A cold block at -15 °C needs its front face insulated against dew, in a room at up to 30 °C. Two identical layers go on, one over the other, so the yearly need is 1,600.

Take the middle of the block's top edge as datum, looking at the front. The block is 74 mm high and 46 mm wide at most. With the insulation already on its sides, the face to cover is 66 mm wide. Together the layers should match that side insulation, which is 10 mm thick.

Things stand out of the face. A hose fitting, 10.4 mm across its corners, is centred 6 mm below the top edge and runs on through both layers. Two clamp stacks, 8 mm across and 7.7 mm high, are at ±18 mm, 20 mm down. A 3 mm sensor comes out 9 mm to the right, 31 mm down, with its leads. The fitting, clamps and sensor are in place before the insulation goes on.

Moist air must not reach the metal, so the material is closed-cell foam with adhesive. It is cut from 5 mm sheet on a steel-rule die; two layers make up the 10 mm.

Each layer is a plain rectangle, 66 x 74 mm, which also covers the front edges of the side insulation and closes those joints.

The hose fitting gets a notch from the top edge, 11 mm wide and 12 mm deep, so the sheet passes a fitting that is already screwed in. The notch's upper corners lie up to nearly 3 mm from the fitting, and moist air would reach the metal there. So once both layers and the hose are on, the notch is packed with insulating putty round the fitting and its hose, to the full 10 mm. The clamp stacks have 8 mm holes, a close fit that leaves little metal bare. The sensor's hole is 3 mm, also a close fit: one of 8 mm would leave a bare ring 2.5 mm wide round the sensor. The leads pass through the 3 mm holes of both layers before their plug is fitted. The narrowest web, between the sensor's hole and the nearer clamp hole, is about 8.7 mm, wide enough not to tear when the layer is pressed on.

CAD program (OpenSCAD, mm):

```openscad
// Front foam, seen from the block: the origin is the middle of the top edge,
// and x runs to the left as one looks at the front.
// The adhesive is on the face z = GASKET_T.

$fn = 96;

BLOCK_H = 74;
BLOCK_HALF = 23;
PELTIER_Z = -20;
CLAMP_YS = [-18, 18];
SENSOR_AT = [-9, -31];
FOAM = 10;
GASKET_T = 5;

eps = 0.01;

module rods(places, d, zs) {
    for (p = places)
        translate([p[0], p[1], zs[0]])
            cylinder(d = d, h = zs[1] - zs[0]);
}

module pad(size, zs, r) {
    translate([0, 0, zs[0]])
        linear_extrude(zs[1] - zs[0])
            offset(r = r)
                square([size[0] - 2 * r, size[1] - 2 * r], center = true);
}

difference() {
    translate([-BLOCK_HALF - FOAM, -BLOCK_H, 0])
        cube([2 * (BLOCK_HALF + FOAM), BLOCK_H, GASKET_T]);

    pad([11, 24], [-eps, GASKET_T + eps], r = 5);  // packed with insulating putty once the hose is on
    rods([for (x = CLAMP_YS) [x, PELTIER_Z]], 8, [-eps, GASKET_T + eps]);
    rods([SENSOR_AT], 3, [-eps, GASKET_T + eps]);  // close round the sensor; its plug is fitted afterwards
}
```
